Design the plate that closes the back of a robot joint's gear and carries the motor shaft's front bearing.

Zero is the gear's rear face; plus is toward the motor.

1. The gear has a Ø114 bore, 3.5 mm deep, to centre on. Inside it, Ø80 is free to −25.
2. Twelve M5 screws on Ø132, the first at 15°, pass from gear to housing. A 3 mm dowel at radius 66, 180°, sets the angle.
3. The housing bore is Ø142. The motor's winding starts at +6.
4. The bearing, 25 × 37 × 7, lies from −4.8 to +2.2 and takes the gear's thrust both ways.
5. A shaft seal, 25 × 32 × 4, lies from −10.8 to −6.8. Grease must not reach the motor, nor leak between gear and plate.
6. Brake stops pass 709 N m from gear to housing, by friction under the screws.
7. 8,000 a year are needed.

The winding leaves only 6 mm behind the gear, so the clamped rim is 5 mm thick and clears it by 1 mm. The bearing and seal need more length than that. They sit in a Ø41 hub that reaches 10.8 mm into the free space inside the gear.

All of it is concentric, so I turn it from 6061-T6 and then drill the screw and dowel holes. The screws squeeze the rim, which passes the torque on by friction at low stress, so aluminium is enough.

A Ø113.96 pilot, 2.8 mm high, centres the plate in the gear. The rim is Ø141.6, loose in the housing, so that it does not fight the pilot. The bearing's seat is Ø36.98, a light press. The bearing lies between a shoulder and a snap ring in a Ø38.2 groove, which holds thrust both ways. A groove 1.5 wide and 0.8 deep in the gear-side face takes a 1 mm O-ring, inside the screw circle, and closes the grease path there.

The part in CadQuery (millimetres):

```python
"""Large adapter plate. The gear's rear face lies at z = -30, and +z points to the motor."""

import math
import cadquery as cq

SLIP = 0.02
BEARING_FIT = 0.005  # k5, ground on the motor shafts
LEAD_IN = 0.5
CLEARANCE = {3: 3.4, 4: 4.5, 5: 5.5, 6: 6.6}
PILOT_PLAY = 0.1
MOTOR_BEARING = (12.5, 14.4, 18.5, 7)  # 6805: bore, between the rings, outside, width
BORE_RING = (16.8, 19.1, 1.5)
BEARING_SUNK = 2.8
GEAR_DOWEL_HOLE = 3.1
SHAFT_SEAL, SHAFT_SEAL_WIDTH, ADAPTER_HUB = 16, 4, 20.5


class Size:
    """One size of joint module. Its axis is z with the output at -z, its side port is +x, and round sizes are radii."""

    def __init__(self, out, flange, gear, gear_length, spline, race, screw, gear_screws, adapter):
        self.out = out  # axes' crossing to the middle of the output's flat ring
        self.flange = flange  # middle of the flat ring to the gear's face
        self.gear = gear
        self.gear_length = gear_length
        self.spline = spline  # circular spline: pitch radius, outside, width
        self.race = race  # crossed roller bearing: pitch radius, width with the flexspline's flange, roller's half diagonal
        self.screw = screw
        self.gear_screws = gear_screws  # circle, count, length
        self.adapter = adapter

    gear_face = property(lambda s: -s.out + s.flange)
    gear_back = property(lambda s: s.gear_face + s.gear_length)
    seat = property(lambda s: s.gear_back + s.adapter)
    bearing_back = property(lambda s: s.seat - BEARING_SUNK)
    bearing_front = property(lambda s: s.bearing_back - MOTOR_BEARING[3])
    seal_at = property(lambda s: s.bearing_front - 2 - SHAFT_SEAL_WIDTH)


LARGE = Size(out=88, flange=16, gear=71, gear_length=42, spline=(41, 55, 14), race=(56.5, 26, 3.5), screw=5,
             gear_screws=(66, 12, 40), adapter=5)
ADAPTER_PILOT = 2.8
O_RING_GROOVE = 0.8
O_RING_WIDTH = 1.5


def gear_dowel_at(s, z):
    """The dowel that turns adapter plate and gear to the housing's threads."""
    return (-s.gear_screws[0], 0, z)


def adapter_section(s):
    """It centres on the gear. The outer ring of its bearing lies between a shoulder and a snap ring, and takes the gear's thrust both ways."""
    bearing, groove = MOTOR_BEARING[2] - 2 * BEARING_FIT, s.bearing_back + BORE_RING[2] + 0.1  # N7
    pilot, nose = s.race[0] + 0.5 - SLIP, s.seal_at
    pilot_face, outside = s.gear_back - ADAPTER_PILOT, s.gear - 2 * PILOT_PLAY
    return [
        (bearing + 0.3, s.seat), (bearing, s.seat - 0.3),
        (bearing, groove), (BORE_RING[1], groove), (BORE_RING[1], s.bearing_back), (bearing, s.bearing_back),
        (bearing, s.bearing_front), (SHAFT_SEAL - 1, s.bearing_front), (SHAFT_SEAL - 1, nose + SHAFT_SEAL_WIDTH),
        (SHAFT_SEAL, nose + SHAFT_SEAL_WIDTH),
        (SHAFT_SEAL, nose + LEAD_IN), (SHAFT_SEAL + LEAD_IN, nose),
        (ADAPTER_HUB - LEAD_IN, nose), (ADAPTER_HUB, nose + LEAD_IN),
        (ADAPTER_HUB, pilot_face),
        (pilot - 0.3, pilot_face), (pilot, pilot_face + 0.3),
        (pilot, s.gear_back),
        (outside - 0.3, s.gear_back), (outside, s.gear_back + 0.3),
        (outside, s.seat - LEAD_IN), (outside - LEAD_IN, s.seat),
    ]


def o_ring_circles(s):
    """Middle radius of the O-rings in the faces of circular spline and adapter plate."""
    return math.ceil(s.spline[0]) + 2, s.race[0] + 2.5


s = LARGE

plate = cq.Workplane("XZ").polyline(adapter_section(s)).close().revolve(360, (0, 0, 0), (0, 1, 0))

screw_circle, screw_count = s.gear_screws[:2]
screw_holes = (
    cq.Workplane("XY", origin=(0, 0, s.seat))
    .polarArray(screw_circle, 15, 360, screw_count)
    .circle(CLEARANCE[s.screw] / 2)
    .extrude(-s.adapter)
)
dowel_hole = (
    cq.Workplane("XY", origin=gear_dowel_at(s, s.seat))
    .circle(GEAR_DOWEL_HOLE / 2)
    .extrude(-s.adapter)
)

o_ring = o_ring_circles(s)[1]
o_ring_groove = (
    cq.Workplane("XY", origin=(0, 0, s.gear_back))
    .circle(o_ring + O_RING_WIDTH / 2)
    .circle(o_ring - O_RING_WIDTH / 2)
    .extrude(O_RING_GROOVE)
)

result = plate.cut(screw_holes).cut(dowel_hole).cut(o_ring_groove)
```
